- Four of these cross a belt conveyor under its sheet-metal sliding bed. They hold up the bed and keep the two side rails apart.
- Side rails: inner faces 1240 mm apart. An M8 screw comes through each rail, 20 mm below the bed's underside, and stands 18 mm out of the inner face.
- Bed: rests on the member's top and is held by an M6 screw 14 mm from each end, on the member's centreline.
- Room: the belt's return run passes 80 mm below the bed's underside.
- Load: up to 100 N placed on the bed, in the worst case all on one member at mid-span.
- Possible splashes of cleaning fluid.
- Yearly need: 800.

The member is a spacer as much as a beam, so its length matters most. I saw it square to 1240 mm from 40 x 40 T-slot profile in 6063.

The profile puts both fixings where they are wanted. Its core hole lies 20 mm below the top, in line with the side rails' screws, and is tapped M8 for 25 mm at each end. That takes the 18 mm of screw with room to spare. The slot in the top face takes nuts for the bed's M6 screws, so the 14 mm position needs no drilling, and the nuts can shift to meet the holes in the sheet.

At 40 mm high it leaves another 40 mm above the returning belt. Aluminium stands the splashes without paint.

The part in CadQuery (millimetres):

```python
"""Bed member."""

import cadquery as cq

GRID = 40
SLOT = dict(mouth=8.2, lip=4.5, wide=20, wall=7.75, floor=12.25, core=6.8, corner=2)
CORNER_VOID, CORNER_VOID_IN = 4.5, 4.75
CORE_TAP = 25
FRAME_D = 1320
FACE_Y = FRAME_D / 2
INNER_Y = FACE_Y - GRID


def profile(length):
    """T-slot extrusion along z, centred on the origin."""
    s = SLOT
    half = [(0, s["mouth"] / 2), (-s["lip"], s["mouth"] / 2), (-s["lip"], s["wide"] / 2), (-s["wall"], s["wide"] / 2), (-s["floor"], s["wide"] / 2 - s["floor"] + s["wall"])]
    slot = (
        cq.Workplane("XY")
        .center(GRID / 2, 0)
        .polyline(half + [(u, -v) for u, v in reversed(half)])
        .close()
        .extrude(length / 2, both=True)
    )
    pitch = GRID - 2 * CORNER_VOID_IN
    voids = (
        cq.Workplane("XY")
        .rarray(pitch, pitch, 2, 2)
        .rect(CORNER_VOID, CORNER_VOID)
        .extrude(length / 2, both=True)
        .edges("|Z")
        .fillet(1)
    )
    part = cq.Workplane("XY").box(GRID, GRID, length).edges("|Z").fillet(s["corner"])
    for angle in (0, 90, 180, 270):
        part = part.cut(slot.rotate((0, 0, 0), (0, 0, 1), angle))
    return part.cut(voids).faces(">Z").workplane(origin=(0, 0, 0)).hole(s["core"])


member = profile(2 * INNER_Y)
for end in (">Z", "<Z"):
    member = member.faces(end).workplane(origin=(0, 0, 0)).hole(8, CORE_TAP)

result = member
```
